- Small gear that passes drive between neighbours in a toy's two gearboxes. Two swing round a sun pinion to choose an output; the third stands still and reverses rotation.
- All gears: module 0.5, 20 degrees, greased.
- Sun pinion: 10 teeth, shift +0.25, centres 5.2 mm. It overlaps only the first 2.1 mm of the idler's length.
- Axle gear: 30 teeth, shift -0.25, centres 10.08, lying 2.65 to 5.05 mm from the same end.
- Worm's gear: 14 teeth, no shift, centres 6.125, 5 mm wide.
- One idler must also mesh with another at 5.2.
- Pin: 2 mm steel. On the swinging ones a coil spring, 3 mm outside, brakes one end face with 0.35 N; spring and gear share 7.3 mm, the spring taking 1.7.
- Tooth load: 2.3 N running, up to 14 N with the wheels held.
- 150,000 a year.

One gear can serve all three places if it has the sun's own tooth form: 10 teeth with a shift of +0.25, which also thickens the roots. I mould it in acetal, which runs on a steel pin with just grease.

Length comes from the neighbours. The sun and the axle gear lie side by side, so the idler has to reach across both. At 5.6 mm it does, and it fills the room left by the spring with no separate spacer.

The bore is 2.1 mm, with a small lead-in at each end. The root circle is 4 mm, so the 3 mm spring has a full face to rub on.

The short mesh with the sun is the weak place. Running, the root stress is about 2.3 / (2.1 × 0.5 × 0.25) = 9 MPa. With the wheels held it is over 50, close to what acetal bears, so that case must be tested.

The model, in FreeCAD:

```python
"""Idler."""

import FreeCAD as App
import Part
from FreeCAD import Vector
from math import acos, cos, degrees, pi, radians, sin, tan

PLAY = 0.1  # round a running pin, and between faces that rub
MODULE = 0.5
PRESSURE = 20
BACKLASH = 0.05
PINION_TEETH = 10
SHIFT = 0.25
PINION_L = 5.6
PIN = 2


def polar(radius, angle):
    return Vector(radius * cos(radians(angle)), radius * sin(radians(angle)), 0)


def turned(points):
    """A body of revolution about Z, from its half section (radius, level)."""
    corners = [Vector(radius, 0, level) for radius, level in points]
    section = Part.Face(Part.makePolygon(corners + corners[:1]))
    return section.revolve(Vector(0, 0, 0), Vector(0, 0, 1), 360)


def teeth(count, shift=0):
    """An involute gear's outline, with a tooth on +x."""
    pitch = MODULE * count / 2
    base, root = pitch * cos(radians(PRESSURE)), pitch - MODULE * (1.25 - shift)
    tip, foot = pitch + MODULE * (1 + shift), max(base, root)

    def half(r):
        roll = acos(min(base / r, 1))
        involute = tan(radians(PRESSURE)) - radians(PRESSURE) - tan(roll) + roll
        return degrees((pi / 2 + 2 * shift * tan(radians(PRESSURE))) / count - BACKLASH / (2 * pitch) + involute)

    flank = foot, (foot + tip) / 2, tip
    edges = []
    for k in range(count):
        at, step = 360 * k / count, 360 / count
        edges.append(Part.Arc(*[polar(r, at - half(r)) for r in flank]).toShape())
        edges.append(Part.makeLine(polar(tip, at - half(tip)), polar(tip, at + half(tip))))
        edges.append(Part.Arc(*[polar(r, at + half(r)) for r in flank[::-1]]).toShape())
        gap = [polar(foot, at + half(foot)), polar(root, at + half(foot)), polar(root, at + step - half(foot)),
               polar(foot, at + step - half(foot))]
        if foot <= root:
            gap = gap[1:3]
        edges += Part.makePolygon(gap).Edges
    return Part.Face(Part.Wire(edges))


def bore(diameter, low, high):
    """A through hole with a lead-in at each end."""
    r = diameter / 2
    return turned([(0, low), (r + 0.2, low), (r, low + 0.2), (r, high - 0.2), (r + 0.2, high), (0, high)])


def make_idler():
    gear = teeth(PINION_TEETH, SHIFT).extrude(Vector(0, 0, PINION_L))
    return gear.cut(bore(PIN + PLAY, 0, PINION_L))


result = make_idler()
Part.show(result)
```
